- A small arm on the rod of an air piston. It reaches out through the barrel's wall and trips one microswitch at each end of the stroke. The rod stands 28 mm off the piston's axis and runs in a close bush, and so keeps the piston from turning; the arm needn't.
- Datum: the rod's axis. Distances run outward, square to it.
- Rod: its tail is 5 mm across, in a 6.5 mm hole.
- Barrel: the outer face is 23 mm from the datum. The pin leaves through a slot 4.3 mm wide and 54.8 mm long.
- Switches: their rollers lie 1.2 to 5.2 mm outside the barrel's face and are pushed aside by the pin.
- Wires cross its path; keep within 10 mm of the barrel's face.
- Motion: 49.2 mm along the slot, 40,000 cycles, dry.
- Assembly: it goes in from outside, with rod and barrel already in place.
- Up to 80 °C. Make 400 a year.

As the pin goes in through the barrel's slot, no part of it may be wider than 4.3 mm. It has a plain 4 mm shank, which leaves 0.15 mm on each side. That is free enough to slide and close enough to keep the pin in line with the rollers. The piston is kept from turning by the rod in its bush, which has less play than the pin in its slot. The slot also backs the pin against the rollers' sideways push, only about 3 mm outside the barrel.

It is turned from 304. The shank is 28 mm long and starts at the tail's surface, 2.5 mm from the datum, so the tip stands 7.5 mm outside the barrel. It covers the rollers' full width with 2.3 mm to spare and stays 2.5 mm inside the limit for the wires.

The inner end is an M3 stud 5 mm long. It uses the tail's whole thickness without standing out behind, where the hole is narrow. A 2.3 mm relief lets the shoulder seat on the tail. The outer end has a slot, 1.2 mm wide and 1 mm deep, for a screwdriver.

The model, in build123d:

```python
"""Driving pin. M3 into the indicator rod, with thread locker.
The origin is at the shoulder, 2.5 mm from the rod's axis; z runs outward"""

from build123d import *

DRIVER_D = 4
DRIVER_L = 28
DRIVER_STUD = 5
ON_HEAD = (Align.CENTER, Align.CENTER, Align.MAX)


def turned(*points):
    """Revolves a half section of (radius, z) points about z."""
    with BuildPart() as body:
        with BuildSketch(Plane.XZ):
            Polygon(*points, align=None)
        revolve(axis=Axis.Z)
    return body.part


r = DRIVER_D / 2
with BuildPart() as pin:
    add(turned((0, -DRIVER_STUD), (1.1, -DRIVER_STUD), (1.5, 0.4 - DRIVER_STUD), (1.5, -1.5), (1.15, -1.5), (1.15, 0), (r, 0), (r, DRIVER_L), (0, DRIVER_L)))
    with Locations((0, 0, DRIVER_L)):  # screwdriver slot
        Box(1.2, 2 * DRIVER_D, 1, align=ON_HEAD, mode=Mode.SUBTRACT)

result = pin.part
```
